The tray carries the heated stack of a wafer hot plate, catches solvent that runs off it and holds up the shut lid. Datum: centre of its underside, y rearward.

- Below: 12 mm posts at (±75, ±75), with M5 studs welded to the tray. They stand on the base's closed deck at z = -20.
- Stack: 205 mm square, top at z = 39.5. It is held down by 8 mm shoulder screws at (±70, 0) and (0, ±70), with 14 mm spacers standing on the floor round them. Each screw moves out by 0.45 mm when hot, and the stack must stay centred.
- A 70 mm lead tube is welded in at the centre.
- Rear: a 4 mm bar, 220 mm wide, top at z = 28.5, outer face at y = 110, closes this side.
- Lid: underside at z = 47.5, inner faces at x = ±113.5 and y = -118.5. It presses with about 6 N near the front.

Acetone and isopropanol are usual. 300 a year.

Solvent and heat call for stainless steel 304; 1.5 mm sheet is laser cut, folded, welded at the front corners and polished.

The tray is 220 mm wide, so a 6 mm gutter runs along the front and sides of the 205 mm stack, and the lid clears each side by 3.5 mm. The walls are 28.5 mm high, level with the rear bar, and the sheet ends at y = 106 where that bar begins. Near the front each side wall rises in an ear 25 mm wide to z = 47.5, and the lid rests on the two.

The mount slots are radial, 8.3 mm wide and 10.3 mm long. A screw can move 1.15 mm either way along its slot but only 0.15 mm across it, and four such slots keep the stack centred. Two 5 mm drains at (±95, -95) empty the floor. Some liquid can also seep through the slots under the spacers. The tube's hole is 70.4 mm, for a weld all round.

CAD program (CadQuery, mm):

```python
"""Tray."""

import cadquery as cq

BASE_H = 130
FOOT_H = 15
POST_H = 20
TRAY_W, TRAY_T = 220, 1.5
DRAIN_D, DRAINS = 5, [(-95, -95), (95, -95)]  # spills leave the tray onto the closed deck
TUBE_D = 70
MOUNT_R, MOUNT_FLOAT = 70, 1  # radial slots keep the block centred while it grows 0.5 at each mount
SHOULDER_D = 8
LID_H = 47
LID_T = 1.5
LID_GAP = 22
SEAM = 0.2
HINGE_W = 40
HINGE_GAP = 0.5  # from the pin's level to the tray's rim and the rear skirt
BAR_T = 4
REST_W = 25
DECK_Z = FOOT_H + BASE_H
TRAY_Z = DECK_Z + POST_H
LID_Z = DECK_Z + LID_GAP + LID_H
HINGE_Z = LID_Z - HINGE_W / 2
TRAY_H = HINGE_Z - HINGE_GAP - TRAY_Z
MOUNTS = [(x * MOUNT_R, y * MOUNT_R) for x, y in ((1, 0), (0, 1), (-1, 0), (0, -1))]


def pan(width, height, t):
    """Square pan, open side up, with relieved corners and open seams."""
    shell = (
        cq.Workplane("XY")
        .box(width, width, height, centered=(True, True, False))
        .edges("<Z")
        .fillet(2 * t)
        .faces(">Z")
        .shell(-t)
    )
    corners = cq.Workplane("XY").rarray(width, width, 2, 2)
    reliefs = corners.box(4 * t, 4 * t, 4 * t)
    seams = corners.box(2 * (t + SEAM), 2 * (t + SEAM), height, centered=(True, True, False))
    return shell.cut(reliefs).cut(seams)


rest_h, edge = LID_Z - LID_T - TRAY_Z, TRAY_W / 2
blank = pan(TRAY_W, TRAY_H, TRAY_T)  # the front seams are drawn open and welded shut

# the stop bar closes the rear
rear = (
    cq.Workplane("XY", origin=(0, edge - BAR_T, 0))
    .box(TRAY_W, BAR_T, TRAY_H, centered=(True, False, False))
)
tray = blank.cut(rear)

# the shut lid lies on these
rest = (
    cq.Workplane("XY")
    .box(TRAY_T, REST_W, rest_h - TRAY_H, centered=False)
    .edges("|X and >Z")
    .fillet(3)
)
for x in (-edge, edge - TRAY_T):
    tray = tray.union(rest.translate((x, -edge + TRAY_T + SEAM, TRAY_H)))

tube = cq.Workplane("XY").circle(TUBE_D / 2 + SEAM).extrude(TRAY_T)
drains = cq.Workplane("XY").pushPoints(DRAINS).circle(DRAIN_D / 2).extrude(TRAY_T)
slots = (
    cq.Workplane("XY")
    .polarArray(MOUNT_R, 0, 360, len(MOUNTS))
    .slot2D(2 * MOUNT_FLOAT + SHOULDER_D + 0.3, SHOULDER_D + 0.3)
    .extrude(TRAY_T)
)

result = tray.cut(tube).cut(drains).cut(slots)
```
